1,600 of these are needed a year, eight for each rice transplanter. The planting unit hangs on four arms of steel box section, 30 mm wide, 50 mm deep and with 3 mm walls, and this part forms the pivot at each arm's end. A 20 mm pin crosses the arm 25 mm from its end, between faces that stand 40 mm apart. The arm can be bored to suit, as long as 8 mm of it remains beyond the bore. Each pivot carries up to 12 kN and swings slowly through 66°, greased, in mud and water.

If the pin bore straight on the arm's two 3 mm walls, 12 kN would press on 20 x 6 mm: 100 MPa, which would soon wear the holes oval. A bush as long as the gap spreads the load over 20 x 39.6 mm, less a 6 mm grease hole, about 16 MPa, which greased steel can stand at this slow swing.

The bush is 30 mm across, which leaves 10 mm of arm beyond it and a wall of nearly 5 mm round the pin. It stands 4.8 mm proud on each side of the arm. That gives room for a weld and keeps the arm off its neighbours. The length leaves 0.4 mm of end play in the 40 mm gap.

It is turned from S355, which welds to the arm. The 20.25 mm bore leaves room for grease and a little weld shrinkage. Both ends have 0.6 mm chamfers, inside and out, so it enters the arm, and the pin enters it, without catching.

Without a grease hole, fresh grease can go in only with the pin out, and mud and water wash away the first filling. So an M6 threaded hole runs through one side of the wall at mid-length, for a grease nipple that keeps the mud out. It is tapped before the bore is finished, so that no burr scores the pin. The bush is welded in with that hole facing the arm's open end, 10 mm away, and the nipple is screwed in afterwards. A usual M6 nipple has about 5.5 mm of thread, and the wall is 4.9 mm thick, so a 1 mm washer goes under its head and it ends 0.4 mm short of the bore. The arm is 24 mm wide inside, which lets a grease gun's coupler reach it. The pivots are greased with the planting unit lowered onto blocks, so that no load holds the pin against the hole.

CAD program (CadQuery, mm):

```python
"""Link bush."""

import cadquery as cq

LEAD_IN = 0.6

# An outside diameter and a bore, with all edges and mouths chamfered.
result = (
    cq.Workplane("XY", origin=(0, 0, -19.8))
    .circle(30 / 2)
    .circle(20.25 / 2)
    .extrude(2 * 19.8)
    .faces("|Z")
    .edges()
    .chamfer(LEAD_IN)
)

# M6 through one side for a grease nipple; faces the arm's open end
result = result.cut(cq.Workplane("XZ").circle(6 / 2).extrude(16))
```
